Design the mount for the two rear track wheels of a classroom robot. It must let each axle move along the robot to set the track's slack, with one key used from outside.

Sizes in mm: x back from the front axle, y from the centre line, z up from the underside of a 3 mm acrylic deck that can be cut to suit. The M4 axles lie across the robot at z = 17.3, nominally at x = 121.5, and must slide from 119.5 to 128.5. On each side a 10 mm spacer foot presses inward on your face at y = ±36. The nut behind it is a bought M4 T-nut, 11.5 long, with a 4.8 wide rib for a 5 mm slot; its thread is 4 mm from the front end.

The deck has a 20 mm hole at (109, 0) that must stay open. The wheel load is 2.6 N at y = ±80, and 25 N when a child leans on the robot. Volume: 4,000 a year.

Both axles hang on one U of 2 mm 5052-H32, lasered and bent, so the leverage of the two wheels meets in the metal and not in the acrylic. The flat lies under the deck and the arms rise through it, with their outer faces at y = ±36.

Each arm has a slot 5 mm wide and 21.5 mm long: 9 mm of travel, 11.5 mm of nut and 0.5 mm for the corner at each end. The nut's rib can't turn in it, so a key on the axle screw is enough. The 10 mm foot spans the slot.

The bracket is 30 mm wide, which leaves strips of 4.5 and 4 mm beside the slot. If these took the whole moment, 2.6 N × 45 mm / 5.7 mm³ = 21 MPa in use. With a child leaning it would be 197, just over the yield of about 190; the clamped foot and nut bridge the slot and share it, but this is to be tested.

A 12 mm radius notch in the front of the flat keeps 2 mm clear of the deck's hole. Four 4.2 mm holes take clinch nuts for screws from above.

The part in CadQuery (millimetres):

```python
"""Idler bracket."""

import math
import cadquery as cq

SIDES = (-1, 1)  # left, right
PITCH = 8.3
EYE = 3.2
CLEAT_H = 3.2
WHEELBASE = 121.5
IDLER_R = 25
RUN_R = math.hypot(IDLER_R + EYE / 2 + 0.1, PITCH / 2)  # circle of the pins round the idler
PIN_Z = CLEAT_H + 0.05
IDLER_Z = PIN_Z + RUN_R
DECK_T = 3
LOWER_Z = 16
MOTOR_Y = 36
BRACKET_T, BRACKET_R, BRACKET_Z, ARM_CORNER = 2, 2, LOWER_Z - DECK_T, 2
BEND_Y = MOTOR_Y - BRACKET_T - BRACKET_R
IDLER_BRACKET = (WHEELBASE - 11, WHEELBASE + 19, 25)
BRACKET_SCREW_INSET = 5.5
BRACKET_SCREW_Y = 20
CLINCH_HOLE = 4.2
TAIL_NOTCH_R = 12
TENSION, TENSION_SLOT_W = (-2, 7), 5  # how far an idler's axle slides, to set the track's slack
T_NUT_L = 11.5
T_NUT_END = 4
TAIL_HOLE = (109, 0)


def bracket_screws(*brackets):
    return [(x, side * BRACKET_SCREW_Y) for front, rear, _ in brackets for x in (front + BRACKET_SCREW_INSET, rear - BRACKET_SCREW_INSET) for side in SIDES]


def bent_sheet(bracket):
    """The flat, its bends and the two arms, with holes for four clinch nuts; it leaves the deck's tail hole open."""
    front, rear, height = bracket
    inner_y = MOTOR_Y - BRACKET_T
    return (
        cq.Workplane("YZ", origin=(front, 0, 0))
        .moveTo(-MOTOR_Y, height)
        .lineTo(-MOTOR_Y, BRACKET_R)
        .tangentArcPoint((-BEND_Y, -BRACKET_T), relative=False)
        .lineTo(BEND_Y, -BRACKET_T)
        .tangentArcPoint((MOTOR_Y, BRACKET_R), relative=False)
        .lineTo(MOTOR_Y, height)
        .lineTo(inner_y, height)
        .lineTo(inner_y, BRACKET_R)
        .tangentArcPoint((BEND_Y, 0), relative=False)
        .lineTo(-BEND_Y, 0)
        .tangentArcPoint((-inner_y, BRACKET_R), relative=False)
        .lineTo(-inner_y, height)
        .close()
        .extrude(rear - front)
        .edges("|Y and >Z")
        .fillet(ARM_CORNER)
        .copyWorkplane(cq.Workplane("XY"))
        .pushPoints(bracket_screws(bracket))
        .circle(CLINCH_HOLE / 2)
        .cutBlind(-BRACKET_T)
        .copyWorkplane(cq.Workplane("XY"))
        .pushPoints([TAIL_HOLE])
        .circle(TAIL_NOTCH_R)
        .cutBlind(-BRACKET_T)
    )


def tension_slots():
    """The rib of the axle's T-nut slides in the slot, and can't turn."""
    corner = 0.5
    length = TENSION[1] - TENSION[0] + T_NUT_L + 2 * corner
    start = WHEELBASE + TENSION[0] - T_NUT_END - corner
    return (
        cq.Workplane("XY")
        .box(length, 2 * MOTOR_Y + 2, TENSION_SLOT_W)
        .edges("|Y")
        .fillet(corner)
        .translate((start + length / 2, 0, IDLER_Z - BRACKET_Z))
    )


result = bent_sheet(IDLER_BRACKET).cut(tension_slots())
```
